Wash water runs over the flat top of a machine's stainless plinth and must not creep into the control cabinet that stands on it. At each end of the cabinet two uprights, 25 x 25 mm with 4 mm corners, stand on the plinth with 202 mm between their inner faces. Design the barrier between them.

The end panel's foam seal presses on the outer side, over a band from 1 to 22 mm above the plinth, so that side must be flush with the uprights. Nothing is screwed to the barrier, and the foam's pressure is its only load. Cleaning agents are used daily. We build 60 a year.

A dam 202 mm long, with a flat outer side and tight ends, is all that is asked. I saw it from rectangular tube in 304, 25 mm wide and 20 mm high. The width equals the uprights', so both its sides are flush with them. At 20 mm it backs nearly all of the foam's band, and the 4 mm corners leave 12 mm of flat for the foam to seal on.

No screw goes in, so a 2 mm wall is enough, and the piece has no holes that could leak. It is welded all round to plinth and uprights; that weld is the real seal underneath, where foam would sit in standing water. On the outer side the uprights' rounded corners leave a groove at each end, right under the foam. It is 4 mm wide at the face and as deep as the tube's 2 mm wall, where a gap of 0.5 mm still opens into the tube. The weld must close that gap and fill the groove, and all weld on that side is ground flush before the panel goes on. A folded strip would do the same job, but it would need a bend and offer only one edge to weld.

The part in OpenSCAD (millimetres):

```openscad
// End sill. The origin is at its middle: the plinth's top is at z = -10, the uprights' inner faces are at y = -101 and y = 101.

$fn = 96;

CABINET_W = 260;
SKIN = 2;
BAR = 25;
BAR_CORNER = 4;
GASKET_GAP = 2;
SILL_H = 20;
SILL_WALL = 2; // welded all round to plinth and uprights, the sill keeps wash water out
FRAME_IN = SKIN + GASKET_GAP;
BAR_Y = CABINET_W / 2 - FRAME_IN - BAR / 2;

module rounded_rectangle(w, h, corner) {
    offset(r = corner)
        square([w - 2 * corner, h - 2 * corner], center = true);
}

module box_section(w, h, wall, corner) {
    difference() {
        rounded_rectangle(w, h, corner);
        rounded_rectangle(w - 2 * wall, h - 2 * wall, corner - wall);
    }
}

rotate([90, 0, 0])
    linear_extrude(height = 2 * (BAR_Y - BAR / 2), center = true)
        box_section(BAR, SILL_H, SILL_WALL, BAR_CORNER);
```
